The engine hatch of a boat wraps over the edge of its casing: flat on top, then down a shoulder 61° below level. Design the ledge inside the opening that carries the lid's gasket and forms the gutter's floor. Two per boat, one each side, 24 a year.

Datum: x aft, y outboard, z up. The ledge hangs under a 6 mm aluminium rim, whose underside on top is at z 1,185. The rim reaches from x 4,556 to 6,014, from y 26, and down to z 968. Its inner edge is at x 4,586 and 5,984, y 56 and z 992.

The gasket is a band 10 wide. Its inner edge runs at x 4,618 and 5,952, y 94 and z 1,020. It presses with about 0.35 N per mm.

Two spring bolts on the lid, 24 wide, hold it shut at x 4,747 and 5,380. They hook behind the ledge at the shoulder's foot, where their tips reach down to z 1,007, and press it outward with about 600 N each.

An engine set 1,060 long passes through the opening. Rain and salt spray run along the gutter.

The ledge is one closed frame, so the gutter's floor has no joints to leak. It is laser-cut from 4 mm 5052-H32, with the opening already in it, and its fore and aft arms are folded once over the shoulder. The inside radius is 6, one and a half times the thickness.

Its outer edge follows the rim, for a weld all round. Inward it reaches just past the gasket: 66 wide at the ends and 72 along the centreline. At the shoulder's foot it ends level with the gasket. That leaves 1,326 clear lengthwise for the engine.

The gasket's load is small. It pushes the ledge off the rim, at most 63 from the weld, and gives 6 × 0.35 × 63 / 4² = 8 MPa.

The bolts load it more. They press it against the rim, at most 34 beyond the rim's inner edge, and each one's load spreads over some 24 + 2 × 34 = 92 of the ledge: 6 × 600 × 34 / (92 × 4²) = 83 MPa. 5052-H32 yields at about 160, so 4 mm holds, where 3 mm would see 148. Beside a weld it yields at only about 65, so the rim's inner edge stays unwelded at the bolts. 4 mm also welds without much warping.

The frame is the same fore and aft, so turning it round makes the other side's piece.

CAD program (CadQuery, mm):

```python
"""Engine ledge."""

import math
import cadquery as cq

HALF_BEAM = 1245
SHEER_Z = 960
CASING_Z = 1195
SHOULDER_RULE = cq.Vector(170, -75, 136)
PLATE = 4
UNDER_CASING = CASING_Z - PLATE
FOLD_R = 6
LANDING = 10
ENGINE_LID_X = (4590, 5980)
ENGINE_GUTTER_H = 6
ENGINE_LEDGE = ((34, 26, 966), (-32, 98, 1020))

DEPTH = ENGINE_GUTTER_H + PLATE
LEDGE_Z = UNDER_CASING - DEPTH  # underside of the flat
FOLD_ANGLE = math.atan2(SHOULDER_RULE.z, -SHOULDER_RULE.y)
OUT_Y, OUT_Z = math.sin(FOLD_ANGLE), math.cos(FOLD_ANGLE)  # square to the shoulder


def shoulder_y(z):
    return HALF_BEAM - LANDING + (z - SHEER_Z) * SHOULDER_RULE.y / SHOULDER_RULE.z


def on_shoulder(z, out=0):
    """The point (y, z) on the inside of the ledge's shoulder, moved out square to it."""
    return shoulder_y(z) - DEPTH / OUT_Y + out * OUT_Y, z + out * OUT_Z


# Centre of the fold between flat and shoulder
fold_y = on_shoulder(LEDGE_Z)[0] - FOLD_R * math.tan(FOLD_ANGLE / 2)
fold_z = LEDGE_Z - FOLD_R


def fold_end(radius):
    """Where the fold runs into the shoulder."""
    return fold_y + radius * OUT_Y, fold_z + radius * OUT_Z


# Folded plate
gap, spine, skirt = ENGINE_LEDGE[0]
plate = (
    cq.Workplane("YZ")
    .workplane(offset=ENGINE_LID_X[0] - gap)
    .moveTo(spine, LEDGE_Z)
    .lineTo(fold_y, LEDGE_Z)
    .tangentArcPoint(fold_end(FOLD_R), relative=False)
    .lineTo(*on_shoulder(skirt))
    .lineTo(*on_shoulder(skirt, PLATE))
    .lineTo(*fold_end(FOLD_R + PLATE))
    .tangentArcPoint((fold_y, LEDGE_Z + PLATE), relative=False)
    .lineTo(spine, LEDGE_Z + PLATE)
    .close()
    .extrude(ENGINE_LID_X[1] - ENGINE_LID_X[0] + 2 * gap)
)

# Window, with its lower edge cut square to the shoulder
gap, spine, skirt = ENGINE_LEDGE[1]
inside, outside = on_shoulder(skirt, -20), on_shoulder(skirt, 20)
window = (
    cq.Workplane("YZ")
    .workplane(offset=ENGINE_LID_X[0] - gap)
    .polyline([(spine, inside[1]), inside, outside, (outside[0], 1500), (spine, 1500)])
    .close()
    .extrude(ENGINE_LID_X[1] - ENGINE_LID_X[0] + 2 * gap)
)

result = plate.cut(window)
```
